The moving contact of an overload relay's control switch sits near the end of a phosphor bronze spring blade, 0.3 mm thick and 6 mm wide. The blade has a 2 mm hole for it, 2.2 mm from the end. When the switch is shut, the contact must meet a fixed silver-alloy disc, 4 mm across, whose face is 1.5 mm above the blade's top; the blade presses it there with only 0.35 N. Up to 2 mm may project below the blade. It breaks 0.12 A at 220 V, and carries 0.9 A briefly. The blade must keep its spring temper while the contact is fitted. 20,000 a year are needed, for dry indoor use.

Brazing would soften the blade, so the contact is made as a rivet and fixed cold. Silver with nickel suits the light force: its surface stays conductive, and it resists sticking at these small currents. The rivet is cold headed, in two blows, from drawn silver-nickel wire 2 mm thick. That wastes no silver, and the wire is ductile enough for the shank to be upset afterwards; a rivet pressed and sintered from powder is porous, and could crack as its foot spreads from 2 mm to 3 mm.

The head is 4 mm across to match the fixed disc, and 1.5 mm high to reach it. It stays 0.2 mm inside the blade's end. A 0.3 mm chamfer takes off the sharp edge, where an arc would settle.

A 2 mm shank fills the blade's hole. It starts 1.4 mm long: 0.3 mm for the blade, and the rest is upset into a foot 3 mm across and 0.5 mm high. That foot clamps the blade all round the hole and projects well under the 2 mm allowed.

The model, in build123d:

```python
"""Contact rivet. The blade's tip is riveted, because brazing would soften the spring."""

from build123d import *

UP = (Align.CENTER, Align.CENTER, Align.MIN)
TIP_H = 1.5
TIP_EDGE = 0.3
SMALL_TIP_D = 4
BLADE_T = 0.3
RIVET_D, UPSET_D, UPSET_H = 2, 3, 0.5


def pins(places, d, z0, z1, mode=Mode.ADD):
    with Locations(*[(x, y, z0) for x, y in places]):
        Cylinder(d / 2, z1 - z0, align=UP, mode=mode)


def tip(d):
    with BuildPart() as disc:
        Cylinder(d / 2, TIP_H, align=UP)
        chamfer(disc.edges().sort_by(Axis.Z)[-1], TIP_EDGE)
    return disc.part


def make_small_tip():
    return tip(SMALL_TIP_D)


upset = True

d = UPSET_D if upset else RIVET_D
with BuildPart() as rivet:
    add(make_small_tip())
    pins([(0, 0)], RIVET_D, -BLADE_T, 0)
    pins([(0, 0)], d, -BLADE_T - UPSET_H * (UPSET_D / d) ** 2, -BLADE_T)

result = rivet.part
```
